This tray catches balls beside a table tennis robot and rolls them into its hopper. It folds up for storage. 20,000 a year, two per robot.

Take the pivot axis as datum, x outward along the tray, z up from its floor.
- Pivot: two fixed trunnions, 9.4 mm across, pointing inward from cheeks whose faces stand at y = ±122; they end at ±116.5.
- Open, the tray lies on two rests under its side walls, at z = −11, from x = 12 to 25. Folded, its rim meets a stop at z = 11, x = 42 to 54.
- A sliding extension runs inside: 237.6 mm wide over its walls, with flanges to y = ±126, underside at z = −8.3. Pushed in, it must stop at x = 63.
- Two guide blocks hold the extension down, each on ST4.2 × 16 tapping screws at x = 333 and 379, y = ±130.

Worst case: 40 N down on the extension's tip, 651 mm from the pivot. Indoor use.

The lever decides this part. 40 N at 651 mm, held 25 mm from the pivot, puts about 1,040 N on the two rests.

The tray is an ABS trough with a 2.5 mm floor, injection moulded and open upward. Just beyond the rests it bears 25 N m. Side walls of 4.2 mm keep the stress at their top near 22 MPa; at 2.5 mm it would be about 35. Only the first 69 mm are that thick. Square heels under the walls, from x = 9 to 26, give the rests a flat to bear on where the trough's corner is otherwise round.

From x = 63 on, clear of the cheeks, flanges widen the tray to y = ±132 and carry the guide blocks on bosses with 3.3 mm holes. Small ribs at the same place stop the extension. They reach only to z = 0, where the walls bear about 7 MPa, so that the step they make does no harm. The pivot holes are 9.8 mm, 0.4 over the trunnions, so that the tray folds freely. The sides have 1° of draft.

The side walls need care where they meet the flanges. Their tops rise there from z = 11 to 16.5, and they thin from 4.2 to 2.5 mm. With both steps square at x = 63, only 2.5 mm of each wall's thickness would run through, 22 mm high, and bear about 33 MPa. The sharp inside corner would at least double that, well past the 40 to 45 MPa at which ABS yields.

So both walls change gradually from x = 56 to 63: the top rises in a slope to z = 16.5, its foot rounded to 5 mm, and the inner face draws back evenly to the 2.5 mm wall. The flanges grow out of the walls from x = 63 in a 10 mm radius. The walls then bear about 21 MPa along the slope and at most about 30 at its foot, so the tray bears the 40 N. The rounding begins at x = 54.3, just clear of the stop, which ends at x = 54.

The model, in CadQuery:

```python
"""Tray."""

import math
import cadquery as cq

WALL, DRAFT, DEEP_DRAFT = 2.5, 1.0, 0.6
TRUNNION_D = 9.4
TRAY_START, TRAY_END, TRAY_Y, TRAY_FLANGE_Y, FLANGE_START = -13, 396, 121.6, 132, 63
TRAY_BOTTOM, TRAY_ROOT_TOP, TRAY_TOP = -11, 11, 16.5
TRAY_ROOT_WALL, TRAY_HEEL = 4.2, (9, 26)  # the wall round the pivot, and the square corner that stands on the rest
TRAY_RISE, RISE_R, FLANGE_R = 56, 5, 10  # from here to the flanges the walls rise and thin; the radii at the slope's foot and at the flanges' start
GUIDE_X = 356
GUIDE_Y = 130
GUIDE_PITCH = 46


def slope(degrees):
    return math.tan(math.radians(degrees))


def section(half, inset):
    """The channel's profile (y, z), with drafted sides and rounded lower corners."""
    top = half - inset
    foot = top - (TRAY_TOP - TRAY_BOTTOM) * slope(DRAFT)
    bottom = TRAY_BOTTOM + inset
    corners = [(-foot, bottom), (foot, bottom), (top, TRAY_TOP), (-top, TRAY_TOP), (-foot, bottom)]
    return cq.Sketch().polygon(corners).vertices("<Y").fillet(4.5 - inset).reset()


def trough(half, inset, start, end, end_half=None):
    """The channel of a tray, open upward, with drafted sides; given an end_half, it widens evenly to that."""
    plane = cq.Workplane("YZ", origin=(start, 0, 0))
    if end_half is None:
        return plane.placeSketch(section(half, inset)).extrude(end - start)
    end_section = section(end_half, inset).moved(cq.Location(cq.Vector(0, 0, end - start)))
    return plane.placeSketch(section(half, inset), end_section).loft(ruled=True)


bosses = [(GUIDE_X + dx * GUIDE_PITCH / 2, s * GUIDE_Y) for dx in (-1, 1) for s in (-1, 1)]
tray = trough(TRAY_Y, 0, TRAY_START, TRAY_END)

# flanges that grow out of the walls in a radius
flanges = (
    cq.Workplane("XY", origin=(FLANGE_START, 0, TRAY_TOP - WALL))
    .box(TRAY_END - FLANGE_START, 2 * TRAY_FLANGE_Y, WALL, centered=(False, True, False))
    .pushPoints([(0, s * (TRAY_Y - 0.1 + FLANGE_R)) for s in (-1, 1)])
    .circle(FLANGE_R)
    .cutBlind(WALL)
)
tray = tray.union(flanges)
tray = tray.union(
    cq.Workplane("XY", origin=(0, 0, TRAY_TOP - 12))
    .pushPoints(bosses)
    .circle(8.6 / 2)
    .extrude(12, taper=-DEEP_DRAFT)
)

# heels under the walls, which stand on the rests
heel = TRAY_Y - (TRAY_TOP - TRAY_BOTTOM - 5) * slope(DRAFT) - 0.1
tray = tray.union(
    cq.Workplane(cq.Plane(origin=(0, 0, TRAY_BOTTOM + 5), xDir=(1, 0, 0), normal=(0, 0, -1)))
    .pushPoints([(sum(TRAY_HEEL) / 2, s * (heel - 3.5)) for s in (-1, 1)])
    .rect(TRAY_HEEL[1] - TRAY_HEEL[0], 7)
    .extrude(5, taper=DRAFT)
)

# the walls' tops rise to the flanges in a slope with a rounded foot; the cut runs on past its head
head = (2 * FLANGE_START - TRAY_RISE, 2 * TRAY_TOP - TRAY_ROOT_TOP)
tray = tray.cut(
    cq.Workplane("XZ", origin=(0, 150, 0))
    .polyline([(TRAY_START, TRAY_ROOT_TOP), (TRAY_RISE, TRAY_ROOT_TOP), head, (TRAY_START, head[1])])
    .close()
    .extrude(300)
    .edges(cq.selectors.NearestToPointSelector((TRAY_RISE, 0, TRAY_ROOT_TOP)))
    .fillet(RISE_R)
)

# along the slope the inner faces draw back evenly to the thinner wall
root = TRAY_Y + WALL - TRAY_ROOT_WALL
tray = (
    tray.cut(trough(root, WALL, TRAY_START, TRAY_RISE))
    .cut(trough(root, WALL, TRAY_RISE, FLANGE_START, TRAY_Y))
    .cut(trough(TRAY_Y, WALL, FLANGE_START, TRAY_END))
)

# ribs that stop the extension, low on the walls, where these bear little
tray = tray.union(
    cq.Workplane("XY", origin=(0, 0, TRAY_BOTTOM + 2))
    .pushPoints([(FLANGE_START - WALL / 2, s * (TRAY_Y - 3.25)) for s in (-1, 1)])
    .rect(WALL, 3.5)
    .extrude(-(TRAY_BOTTOM + 2))
)
tray = tray.cut(cq.Workplane("XZ", origin=(0, 150, 0)).circle((TRUNNION_D + 0.4) / 2).extrude(300))
tray = tray.cut(cq.Workplane("XY").pushPoints(bosses).circle(3.3 / 2).extrude(TRAY_TOP))

result = tray
```
